A driven wheel of a toy stunt car needs a hub between its axle sleeve and a soft hollow tyre. Positions run along the axle from the tyre's middle, outward positive.

**Requirements**
- Sleeve: a hexagon 6 mm across flats at -21.3 mm, tapering 0.6 degrees a side to its end at -1.3 mm. A 1.75 mm hole runs into that end. The hub goes on from outside and must come off again.
- Tyre: 32 mm wide, wall 1.4 mm, with openings of 45.2 mm on the car's side and 36.8 mm outside. It is pulled on from outside, must stay on, and must turn with the hub.
- Torque: up to 0.15 N m.
- Pull: 90 N outward for 10 seconds.
- A lamp on the car's side should shine through the wheel.
- 400,000 a year, two per car.

The tyre decides the outside. Its seats have radii of 23 and 18.8 mm, each 0.4 mm larger than the opening, so the stretched beads drive by friction. The step lets the wide bead pass over the narrow end. A rim of 24.2 mm radius stops the tyre on the car's side, and five hooks, 0.8 mm proud, hold it outside.

I mould the hub in ABS. Windows between five spokes pass the lamp's light, and the tool's core reaches through them to form the hooks without slides. Ribs 1.1 mm thick behind the spokes deepen to about 12 mm at the boss.

The 9 mm boss has a hexagon hole with the sleeve's own taper and 0.1 mm clearance, engaged over about 16 mm. A 2.2 mm tapping screw through a 1.5 mm floor holds the hub on the sleeve. At 90 N the shear round the 4.2 mm head is 90 / (π × 4.2 × 1.5) = 4.5 MPa.

The part in build123d (millimetres):

```python
"""Rear hub. It slides on the sleeve's hexagon, and a screw holds it there."""

import math
from build123d import *

TYRE_W = 32
HALF_TRACK = 58.3
WALL, DRAFT, FINE_DRAFT, LEAD_IN = 1.5, 1, 0.6, 0.3
RUN = 0.2
SMALL_SCREW = dict(d=2.2, length=6.5, head=4.2, high=1.8, pilot=1.75, clear=2.5, boss=4.6)
TYRE_WALL = 1.4
RIM_R, RIM_BORE_R, RIM_T, HUB_WALL = 24.2, 20.8, 1.1, 1.3
SEAT_R = (23, 18.8)
SNAP_BEAD, HOOK_ANGLE, SPOKES, SPOKE_Z, HUB_RIM_Z, HUB_WINDOW_ANGLE = 0.8, 36, 5, 13, -13, 44
SPOKE_ROOT_R, SPOKE_RIB = 5.5, (1.1, 14, 5)  # the rib behind a spoke: thickness, depth if carried on to the wheel's axis, and depth at the barrel
HUB_BOSS_X = 39.8
REAR_BOSS_D = 9
SLEEVE_AF, SLEEVE_X = 6, (37, 57)
CUT = Mode.SUBTRACT


def slope(degrees):
    return math.tan(math.radians(degrees))


def polar(r, degrees, about=(0, 0)):
    return about[0] + r * math.cos(math.radians(degrees)), about[1] + r * math.sin(math.radians(degrees))


def outline(points, r=0, smooth=False):
    """A sketch through points, with corners of radius r, or as one closed curve."""
    if sum(a[0] * b[1] - b[0] * a[1] for a, b in zip(points, [*points[1:], points[0]])) < 0:
        points = points[::-1]
    with BuildSketch() as sketch:
        with BuildLine():
            Spline(*points, periodic=True) if smooth else Polyline(*points, close=True)
        make_face()
        if r:
            fillet(sketch.vertices(), r)
    return sketch.face()


def rectangle(x0, x1, y0, y1, r=0):
    return outline([(x0, y0), (x1, y0), (x1, y1), (x0, y1)], r)


def prism(face, root, tip, draft=0):
    """A sketch extruded from the height root to the height tip, narrowing by its draft."""
    solid = Solid.extrude(face.translate((0, 0, root)), (0, 0, tip - root))
    sides = solid.faces().filter_by(lambda f: abs(f.normal_at().Z) < 0.5)
    return solid.draft(sides, Plane((0, 0, root), z_dir=(0, 0, tip - root)), draft) if draft else solid


def block(x0, x1, y0, y1, root, tip, r=0, draft=0, level=None):
    """A drafted block. Its sizes hold at the root, or at the height level."""
    more = 0 if level is None else abs(level - root) * slope(draft)
    return prism(rectangle(min(x0, x1) - more, max(x0, x1) + more, y0 - more, y1 + more, r and r + more), root, tip, draft)


def post(at, d, root, tip, draft=FINE_DRAFT):
    """A round boss or core pin along z, d across at its tip."""
    place, high = Plane((at[0], at[1], root), z_dir=(0, 0, math.copysign(1, tip - root))), abs(tip - root)
    return Solid.make_cone(d / 2 + high * slope(draft), d / 2, high, place) if draft else Solid.make_cylinder(d / 2, high, place)


def turned(profile, at=(0, 0)):
    """A profile of (radius, z) revolved about z."""
    return Solid.revolve(Plane.XZ * outline(profile), 360, Axis.Z).translate((at[0], at[1], 0))


def bore(at, d, mouth, end):
    """A parallel hole with a lead-in at its mouth."""
    return turned([(0, mouth), (d / 2 + LEAD_IN, mouth), (d / 2, mouth + math.copysign(LEAD_IN, end - mouth)), (d / 2, end), (0, end)], at)


def hexagon(across_flats):
    return outline([polar(across_flats / math.sqrt(3), 60 * k) for k in range(6)])


def around(solid, count, start=0):
    return [solid.rotate(Axis.Z, start + 360 * k / count) for k in range(count)]


def hub_windows():
    """The windows between the hub's spokes and staves, which run from its rim up to the hooks."""
    small, half = SEAT_R[1], TYRE_W / 2
    sides = [polar(r, s * HUB_WINDOW_ANGLE / 2) for r, s in ((small - 3, -1), (26, -1), (26, 1), (small - 3, 1))]
    wedge = prism(outline([(SPOKE_ROOT_R, 0), *sides], 1), HUB_RIM_Z - 2, half, DRAFT)
    return around(wedge & turned([(0, -half), (RIM_BORE_R, -half), (RIM_BORE_R - 0.15, HUB_RIM_Z), (small + SNAP_BEAD + 0.05, half), (0, half)]), SPOKES)


def hub(boss_d):
    (big, small), half, foot = SEAT_R, TYRE_W / 2, HUB_BOSS_X - HALF_TRACK
    lip, inner, barrel = half + RIM_T, small - HUB_WALL - 0.4, RIM_BORE_R - 0.4
    with BuildPart() as wheel:
        with BuildSketch(Plane.XZ) as section:
            add(outline([(0, foot), (boss_d / 2, foot), (boss_d / 2 + 0.35, SPOKE_Z), (small - HUB_WALL - 0.1, SPOKE_Z), (barrel - HUB_WALL, HUB_RIM_Z - HUB_WALL), (RIM_BORE_R, HUB_RIM_Z - HUB_WALL),
                         (RIM_BORE_R + 0.1, -lip), (RIM_R, -lip), (RIM_R, -half), (big, -half), (big, TYRE_WALL - half), (big - 0.4, HUB_RIM_Z), (barrel, HUB_RIM_Z), (small, SPOKE_Z),
                         (small - 0.06, lip), (inner + 0.1, lip), (inner, SPOKE_Z + WALL), (5.6, SPOKE_Z + WALL), (5, SPOKE_Z + WALL + 0.8), (0, SPOKE_Z + WALL + 0.8)]))
            fillet(section.vertices().filter_by(lambda v: v.X > RIM_BORE_R and v.Y < -half - 1), 0.7)
        revolve(axis=Axis.Z)
        add(hub_windows(), mode=CUT)
        thick, at_boss, at_barrel = SPOKE_RIB
        web = turned([(0, SPOKE_Z + 1), (small, SPOKE_Z + 1), (small, SPOKE_Z - at_barrel), (0, SPOKE_Z - at_boss)])
        add(around(block(2, small - 0.6, -thick / 2, thick / 2, SPOKE_Z + 0.5, SPOKE_Z - at_boss, 0, FINE_DRAFT, level=SPOKE_Z - at_barrel) & web, SPOKES, 180 / SPOKES))
        # over each window a hook keeps the tyre on
        hook = Plane.XZ * outline([(small - 0.5, half), (small + SNAP_BEAD, half), (small + SNAP_BEAD, half + 0.4), (small - 0.06, lip), (small - 0.5, lip)])
        add(around(Solid.revolve(hook, HOOK_ANGLE, Axis.Z), SPOKES, -HOOK_ANGLE / 2))
    return wheel.solid()


foot, (root, floor) = HUB_BOSS_X - HALF_TRACK, (x - HALF_TRACK for x in SLEEVE_X)
with BuildPart() as wheel:
    add(hub(REAR_BOSS_D))
    add([prism(hexagon(SLEEVE_AF + RUN / 2), root, floor, FINE_DRAFT), prism(hexagon(SLEEVE_AF + 0.6), foot, foot + 0.6, 30)], mode=CUT)
    add([post((0, 0), REAR_BOSS_D - 2.8, TYRE_W / 2, floor + WALL), bore((0, 0), SMALL_SCREW["clear"] + 0.1, floor, floor + WALL)], mode=CUT)

result = wheel.part
```
